- Friction brake on the hinge of a stencil clamp, to hold a raised frame: 3 N m, smooth, without backlash.
- Datum: the hinge shaft's axis. The shaft is steel, 9.96 mm across, and turns about 120 degrees.
- It is held by one M4 screw into a fixed block beside it, 29 mm behind the axis and 6 mm below. A 0.8 mm washer lies between.
- Along the shaft, 24 mm are free between the block and the next part.
- Nuts above and below the block start 15 mm from the axis.
- The force comes from an M5 screw with disc springs 15 mm across, set to 670 N and reached from above.
- Greased at assembly; 600 a year.

Gripping the shaft directly leaves no joint that could have backlash. The part is a bronze block, bored 10 mm and slit from the bore to the back, so that two jaws close on the shaft.

The jaws hinge on a bridge ahead of the shaft, only 1.5 thick, which bends easily through the 0.04 mm of play. The spring screw sits 15 mm behind the axis. From the bridge the levers are 20.75 and 5.75 mm, so 670 N becomes 2.4 kN on the shaft. With greased friction of 0.125 that gives 2 × 0.125 × 2420 × 0.005 = 3 N m.

At 15 mm wide the bore carries 2420 / 150 = 16 MPa, fair for phosphor bronze.

Only the lower jaw runs on to the anchor screw, so the upper one is free to move. The screw's hole is 4.5, which lets the shoe centre on the shaft before it is tightened. The block is 22 high, clear of the nuts. It is milled, and reamed before it is slit.

The model, in FreeCAD:

```python
"""Brake shoe."""

import FreeCAD as App
import Part
from FreeCAD import Vector

M4 = 4
M5 = 5
M6 = 6
M8 = 8
CLEAR = {M4: 4.5, M5: 5.5, M6: 6.6, M8: 9}
SHAFT_D = 10
SHOE_BRIDGE = 1.5  # joins the jaws ahead of the shaft; thin, so that they close on it easily
SHOE_W, SHOE_H, SHOE_FRONT, SHOE_JAW, SHOE_TAIL, SLIT = 15, 22, SHAFT_D / 2 + SHOE_BRIDGE, -23, -34, 1.5
PINCH_X = -15
ANCHOR_AT = (-29, -6)

jaws = Part.makeBox(SHOE_FRONT - SHOE_JAW, SHOE_W, SHOE_H, Vector(SHOE_JAW, -SHOE_W / 2, -SHOE_H / 2))
tail = Part.makeBox(SHOE_FRONT - SHOE_TAIL, SHOE_W, SHOE_H / 2, Vector(SHOE_TAIL, -SHOE_W / 2, -SHOE_H / 2))
slit = Part.makeBox(-SHOE_TAIL, SHOE_W, SLIT, Vector(SHOE_TAIL, -SHOE_W / 2, -SLIT / 2))
shaft = Part.makeCylinder(SHAFT_D / 2, SHOE_W, Vector(0, -SHOE_W / 2, 0), Vector(0, 1, 0))
anchor = Part.makeCylinder(
    CLEAR[M4] / 2, SHOE_W, Vector(ANCHOR_AT[0], -SHOE_W / 2, ANCHOR_AT[1]), Vector(0, 1, 0)
)
pinch_thread = Part.makeCylinder(M5 / 2, SHOE_H / 2, Vector(PINCH_X, 0, -SHOE_H / 2))
pinch_clear = Part.makeCylinder(CLEAR[M5] / 2, SHOE_H / 2, Vector(PINCH_X, 0, 0))

shoe = jaws.fuse(tail).removeSplitter()
for tool in (slit, shaft, anchor, pinch_thread, pinch_clear):
    shoe = shoe.cut(tool)

result = shoe.removeSplitter()
Part.show(result)
```
